Carry a sprocket's drive shaft through a hull wall and keep 5 m of water out. Zero is the wall's outer face, outward positive.

- Wall: 30 thick, 76 bore with a 1.5 lead-in, six M8 threads on a 96 circle, 18 deep.
- Inside, from -30, lies the reducer's plate; its 68 bore must be centred on the shaft.
- Two 6206 bearings, 30 x 62 x 16, at -24 to -8 and 22 to 38. The shaft's collar sets the inner rings, a loose spacer the outer.
- Two 30 x 52 x 7 lip seals, on a shaft land from 39 to 67, then a pressed shield, 52 x 2.
- A V-ring needs 9 mm between shield and sprocket, which starts at 67.
- Screw heads on washers 14 across stand on the wall at radius 76.

The sprocket pulls with 2.3 kN at 98. Build 40 a year.

Shaft, seals and reducer must share one axis, so nose, spigot, the flange's inner face and bearing seats are turned in one chucking, from 6061-T6. The seals' seat opens outward, beyond a 46 mm neck; it is turned in a second chucking, with the spigot held in soft jaws bored to its size.

The load doesn't turn with the shaft, so the outer rings may slide into a 62 mm bore. A shoulder at 38 mm stops them outward and a circlip groove behind -24 holds them inward. The outer bearing carries 2.3 x 114 / 46 = 5.7 kN, which puts 5.7 MPa on its seat.

The 75.9 mm spigot fills the wall's bore. Its O-ring groove leaves 2.35 mm for a 3 mm cord, a squeeze of 22%. A 67.9 mm nose runs on 6 mm past the wall and centres the reducer's plate.

The flange, 116 x 10 mm, stays clear of the screw heads. The overhung pull makes 225 Nm at the wall, at most 2 x 225 / (6 x 0.048) = 1.6 kN per M8 screw. The outer end stops at 58 mm: room for both seals and the shield, with 9 mm left for the V-ring.

The part in CadQuery (millimetres):

```python
"""Bearing housing. z is the distance from the hull's centre plane; the wall's outer face, the brief's zero, is at z = 326. Two 6206 bearings slide into its H7 bore behind a DIN 472 circlip; its nose centres the reducer plate."""

import cadquery as cq

WALL_Y = 326
SIDE_T = 30
INNER_Y = WALL_Y - SIDE_T
PILOT_PLAY = 0.1
GROOVE_W = 4
GROOVE_DEPTH = 2.3
DRIVE_BEARING = (30, 62, 16)
DRIVE_BEARING_YS = (302, 348)
SEAL = (30, 52, 7)
SEAL_YS = (368, 375)
CIRCLIP = (65, 2)
HOUSING_D, HOUSING_FLANGE, HOUSING_END, HOUSING_SCREWS, HOUSING_SCREW_R, HOUSING_GROOVE_Y = 76, (116, 10), 384, 6, 48, 313
PLATE_BORE = 68
HOUSING_NOSE_L = 6
CLEAR = {3: 3.4, 4: 4.5, 5: 5.5, 6: 6.6, 8: 9, 10: 11}


def half_section(*corners):
    """Half section of a turned piece from its corners: (diameter, z), or (diameter, z, chamfer)."""
    spots, points = [cq.Vector(c[0] / 2, c[1]) for c in corners], []
    for k, (spot, corner) in enumerate(zip(spots, corners)):
        beside = (spots[k - 1], spots[(k + 1) % len(spots)])
        points += [spot + (other - spot).normalized() * corner[2] for other in beside] if len(corner) > 2 else [spot]
    return cq.Workplane("XZ").polyline([(p.x, p.y) for p in points]).close()


spigot, bore, start, (flange, t) = HOUSING_D - PILOT_PLAY, DRIVE_BEARING[1] + 0.015, INNER_Y + 0.5, HOUSING_FLANGE
nose, tip = PLATE_BORE - PILOT_PLAY, INNER_Y - HOUSING_NOSE_L
root, shoulder, clip = spigot - 2 * GROOVE_DEPTH, DRIVE_BEARING_YS[1] + DRIVE_BEARING[2], DRIVE_BEARING_YS[0] - CIRCLIP[1] - 0.15

housing = half_section(
    (bore, tip, 0.5), (nose, tip, 1), (nose, start), (spigot, start, 1),
    (spigot, HOUSING_GROOVE_Y), (root, HOUSING_GROOVE_Y), (root, HOUSING_GROOVE_Y + GROOVE_W), (spigot, HOUSING_GROOVE_Y + GROOVE_W),
    (spigot, WALL_Y), (flange, WALL_Y), (flange, WALL_Y + t, 1), (HOUSING_D - 4, WALL_Y + t),
    (HOUSING_D - 4, HOUSING_END, 2), (SEAL[1], HOUSING_END, 0.5), (SEAL[1], SEAL_YS[0]),
    (SEAL[1] - 6, SEAL_YS[0]), (SEAL[1] - 6, shoulder + 1), (bore - 8, shoulder + 1), (bore - 8, shoulder), (bore, shoulder),
    (bore, DRIVE_BEARING_YS[0]), (CIRCLIP[0], DRIVE_BEARING_YS[0]), (CIRCLIP[0], clip), (bore, clip),
).revolve(360, (0, 0, 0), (0, 1, 0))

screw_holes = (
    cq.Workplane("XY", origin=(0, 0, WALL_Y))
    .polarArray(HOUSING_SCREW_R, 30, 360, HOUSING_SCREWS)
    .circle(CLEAR[8] / 2)
    .extrude(t)
)

result = housing.cut(screw_holes)
```
